- Holds the two bearings of the fast input shaft at a robot's elbow reducer, and closes the reducer's grease space.
- Datum: the reducer's input face; z into the reducer.
- The arm's web lies from z = -9 to 0, with a 66 mm bore. The reducer's mouth is 66 mm too, and its wave generator starts at z = 5.
- Eight M4 threads in the reducer, on a 76 mm circle, are reached through the web.
- A 5 mm dowel in the web, 38 mm off the axis, must be kept from backing out.
- Bearings: an angular contact pair, sealed, each 15 x 32 x 9 mm, with light preload and no play.
- The pulley's 21 mm hub meets the bearings' outer end. Its toothed part starts 6.5 mm further out.
- The belt drives with up to 74 N, plus its own tension, 12 mm outside the bearings; 5,300 rpm.
- 1,000 a year.

Bearing bore and pilot must share one axis, or the wave generator runs off centre. So this is a turned part, in 6061-T6, with its screw holes drilled in a jig.

The 65.96 mm pilot passes the web and enters the reducer by 4 mm, 1 short of the wave generator. An O-ring groove near its end keeps the grease in.

The bore is 31.99 ±0.008 mm for a 32 mm bearing. Warmed by 60 K, aluminium opens it by 32 × 60 × 23.6e-6 = 0.045 mm, so the housing slips over the pair and grips most pairs as it cools. But a 32 mm outer ring may measure 31.989 mm, and in the widest bore, 31.998, it keeps 0.009 mm of play. So the outer rings must also be set in bearing retaining compound, kept clear of the seals. The bearings rest on a 2 mm lip inside and behind a circlip groove outside.

The flange is 84 mm across and 5 thick. It carries the eight screws and reaches past the dowel's 40.5 mm, which shuts it in. A 44 mm boss leaves 6 mm of wall round the bearings and ends 3.5 mm short of the pulley's teeth.

The part in FreeCAD (millimetres):

```python
"""J3 input housing."""

import math
import FreeCAD as App
import Part
from FreeCAD import Vector

STOCK = 1.5  # on machined faces
PLAY = 0.04  # off a pilot's diameter
BORE_TIGHT = 0.01
LEAD = 0.5  # lead-in chamfers
CLEAR = {3: 3.4, 4: 4.5, 5: 5.5, 6: 6.6, 10: 11}


def polar(radius, angle):
    return radius * math.cos(math.radians(angle)), radius * math.sin(math.radians(angle))


# CUP_25
MOUTH = 66
CASE_CIRCLE, CASE_COUNT, CASE_SCREW = 76, 8, 4


def bolts(diameter, count, start=0):
    return [polar(diameter / 2, start + 360 * k / count) for k in range(count)]


FORK_SEAT = 55
FORK_WEB = 64
INPUT_BEARING = (15, 32, 9)  # 7002 B-2RS; their seals keep the grease off the belts
INPUT_BORE = INPUT_BEARING[1] - BORE_TIGHT
INPUT_FLANGE, INPUT_PILOT, INPUT_BOSS = 5, 4, 44  # thickness, depth in the reducer, diameter
INPUT_RIM = 84  # diameter of the flange
O_GROOVE = (2, 1.2)


def rod(d, start, end, at=(0, 0)):
    return Part.makeCylinder(d / 2, end - start, Vector(*at, start))


def turned(profile):
    """A solid of revolution from (diameter, level) corners."""
    points = [Vector(d / 2, 0, level) for d, level in profile]
    section = Part.Face(Part.makePolygon(points + points[:1]))
    return section.revolve(Vector(0, 0, 0), Vector(0, 0, 1), 360)


def tube(bore, d, start, end):
    return rod(d, start, end).cut(rod(bore, start, end))


def stepped_shaft(*steps, lead=LEAD):
    """Outside corners from (diameter, from, to) steps, with a chamfer at each end."""
    corners = [(d, z) for d, z0, z1 in steps for z in (z0, z1)]
    (d0, z0), (d1, z1) = corners[0], corners[-1]
    return [(d0 - 2 * lead, z0), (d0, z0 + lead), *corners[1:-1], (d1, z1 - lead), (d1 - 2 * lead, z1)]


def stepped_bore(*steps, lead=LEAD):
    corners = [(d, z) for d, z0, z1 in steps for z in (z0, z1)]
    (d0, z0), (d1, z1) = corners[0], corners[-1]
    return [(d0 + 2 * lead, z0), (d0, z0 + lead), *corners[1:-1], (d1, z1 - lead), (d1 + 2 * lead, z1)]


def o_groove(d, z):
    return d - 2 * O_GROOVE[1], z - O_GROOVE[0] / 2, z + O_GROOVE[0] / 2


WEB_T = FORK_WEB - FORK_SEAT
INPUT_LIP = INPUT_PILOT - 2  # z of the bearings' inner end, in the reducer's frame
INPUT_END = INPUT_LIP - 2 * INPUT_BEARING[2]
CIRCLIP = (33.7, 1.2, 1.3)  # DIN 472 for 32: groove, ring, groove width

back = -WEB_T - INPUT_FLANGE
outside = stepped_shaft((INPUT_BOSS, INPUT_END - 3, back), (INPUT_RIM, back, -WEB_T), (MOUTH - PLAY, -WEB_T, INPUT_PILOT))
inside = stepped_bore((INPUT_BORE, INPUT_END - 3, INPUT_LIP), (28, INPUT_LIP, INPUT_PILOT))
piece = turned(outside + inside[::-1])

# grooves
d, z0, z1 = o_groove(MOUTH, INPUT_PILOT / 2)
piece = piece.cut(tube(d, d + 6, z0, z1))
piece = piece.cut(rod(CIRCLIP[0], INPUT_END - CIRCLIP[2], INPUT_END))

# reducer screws
for p in bolts(CASE_CIRCLE, CASE_COUNT, 180 / CASE_COUNT):
    piece = piece.cut(rod(CLEAR[CASE_SCREW], back - STOCK, back + INPUT_FLANGE + 1, p))

result = piece
Part.show(result)
```
